Design the cover at the nose end of a lathe's spindle cartridge. It holds the front bearings in their sleeve and keeps coolant out of them. Sizes are in mm, from the sleeve's front face.
- Sleeve: bore 150; eight M8 threads on a 182 circle, none of them at the lowest point; the sleeve's own screws leave a diameter of 205 free
- Bearings: the first outer ring lies 5 behind the face, and must be clamped against a pull of 4 kN toward the nose
- Spindle: neck of 112 diameter through the cover; the back of its nose flange lies 21 ahead of the face, and has a groove from 130 to 144 in diameter, 6 deep
- The spindle turns at 4,000 rpm, with its axis level
- Flood coolant and fine chips strike the gap behind the nose
- 300 a year

Two jobs meet here: clamping the bearings and sealing a fast shaft. At the neck a rubbing lip would run at π x 0.112 x 4,000 / 60 = 23 m/s and heat the bearings beside it, so I use a labyrinth.

A rib 6 mm high runs in the spindle's groove with 0.5 mm on each side. Behind it the bore of 112.8 mm leaves 0.4 mm round the neck. Coolant that gets this far is caught in two grooves, 4 mm wide, and each drains through a 5 mm hole at the lowest point.

The spigot is 5.25 mm long where the bearing lies 5 mm deep. It therefore meets the outer ring while the flange still stands 0.25 mm off the sleeve, and the screws clamp the bearings. The pull adds at most 4,000 / 8 = 500 N to each screw. As the flange never seats, the screws' torque sets the clamp. At 10 N m each pulls with about 10 / (0.2 x 0.008) = 6,250 N, and the eight press with 50 kN, over ten times the pull. Draw them up evenly and no tighter, or they squeeze the thin rings out of true.

The gap behind the flange is open to the coolant, which would creep through it and past the spigot, with its 0.03 mm of play all round, to the bearings. I therefore close it with an unbroken bead of silicone sealant on the flange's back, of the neutral-curing kind, as the acetic kind gives off acid that rusts bearings. A bead 1.5 mm thick on a 162 mm circle has a section of 1.77 mm², so in the 0.25 mm gap it spreads to 1.77 / 0.25 = 7 mm. That fits the 11.5 mm between the spigot and the screw holes, and keeps the sealant out of the bearings and the threads. The cap goes on the spindle before the bearings, so lay the bead only when they are in place, just before the sleeve is pushed over them, and draw up the screws while it is wet.

The cap is turned from a C45 ring, and the spigot's end is ground square to the axis. Its 202 mm flange clears the sleeve's screws.

The model, in FreeCAD:

```python
"""Front cap. Clamps the front bearings' outer rings while its flange stands clear of the sleeve. Its rib runs in the groove behind the nose, and its grooves drain downward.

z runs from the face of the spindle's nose toward the bearings, so the sleeve's front face lies on z = 70; y points up.
"""

import math
import FreeCAD as App
import Part
from FreeCAD import Vector

CLEAR = {5: 5.5, 6: 6.6, 8: 9, 10: 11, 12: 13.5, 16: 17.5}
COUNTERBORE = {5: 10, 6: 11, 8: 14.5, 10: 17.5, 12: 20}
SLEEVE_Z = (70, 385)
FRONT_BEARINGS = (75, 99, 143)
FRONT_CAP_CIRCLE = 182
SPINDLE_CAP_THICK = 20
SPINDLE_CAP_GRIP = 11
FRONT_CAP_GAP = 0.25  # closed by a bead of silicone sealant when the cap is fitted
LABYRINTH_RIB = (131, 143, 6)
DRAIN = 5


def polar(radius, angle):
    return radius * math.cos(math.radians(angle)), radius * math.sin(math.radians(angle))


def circle_of(diameter, count, z=0, start=0):
    return [Vector(*polar(diameter / 2, start + 360 * k / count), z) for k in range(count)]


def turned(points):
    """A profile of radius and z, revolved about z."""
    corners = [Vector(r, 0, z) for r, z in points]
    profile = Part.Face(Part.makePolygon(corners + corners[:1]))
    return profile.revolve(Vector(0, 0, 0), Vector(0, 0, 1), 360)


def rim(d, z0, z1, start=0, end=0):
    """Radius and z of one step of a profile, with its chamfers."""
    r = d / 2
    return [*[(r - start, z0)] * bool(start), (r, z0 + start), (r, z1 - end), *[(r - end, z1)] * bool(end)]


def drilled(place, direction, d, depth):
    """A blind hole from place, with the drill's point below its depth."""
    # The drill starts 1 mm outside the rim
    shank = Part.makeCylinder(d / 2, depth + 1, place - direction, direction)
    point = Part.makeCone(d / 2, 0, 0.3 * d, place + direction * depth, direction)
    return shank.fuse(point)


def screw_hole(place, d, grip, sunk):
    """A clearance hole up from where the head bears, and a counterbore below."""
    hole = Part.makeCylinder(CLEAR[d] / 2, grip, place)
    head = Part.makeCylinder(COUNTERBORE[d] / 2, sunk, place - Vector(0, 0, sunk))
    return hole.fuse(head)


FRONT_CAP_HEADS = circle_of(FRONT_CAP_CIRCLE, 8, SLEEVE_Z[0] - SPINDLE_CAP_GRIP, 22.5)
FRONT_CAP_FACE = SLEEVE_Z[0] - SPINDLE_CAP_THICK
FRONT_CAP_BACK = SLEEVE_Z[0] - FRONT_CAP_GAP
FRONT_CAP_OUTSIDE = [
    *rim(LABYRINTH_RIB[1], FRONT_CAP_FACE - LABYRINTH_RIB[2], FRONT_CAP_FACE),
    *rim(202, FRONT_CAP_FACE, FRONT_CAP_BACK, 1, 0.5),
    *rim(149.94, FRONT_CAP_BACK, FRONT_BEARINGS[0], 0, 0.5),
]
FRONT_CAP_INSIDE = [
    *rim(LABYRINTH_RIB[0], FRONT_CAP_FACE - LABYRINTH_RIB[2], FRONT_CAP_FACE),
    *rim(112.8, FRONT_CAP_FACE, SLEEVE_Z[0] + 2),
    *rim(138, SLEEVE_Z[0] + 2, FRONT_BEARINGS[0]),
]
FRONT_CAP_GROOVES = [(119, FRONT_CAP_FACE + z, 4) for z in (4, 12)]
FRONT_CAP_DRAINS = [Vector(0, -101, FRONT_CAP_FACE + z) for z in (6, 14)]

cap = turned(FRONT_CAP_OUTSIDE + FRONT_CAP_INSIDE[::-1])
for outer, z, width in FRONT_CAP_GROOVES:
    cap = cap.cut(Part.makeCylinder(outer / 2, width, Vector(0, 0, z)))
for place in FRONT_CAP_HEADS:
    cap = cap.cut(screw_hole(place, 8, SPINDLE_CAP_GRIP, SPINDLE_CAP_THICK))
for place in FRONT_CAP_DRAINS:
    cap = cap.cut(drilled(place, Vector(0, 1, 0), DRAIN, 42))

result = cap
Part.show(result)
```
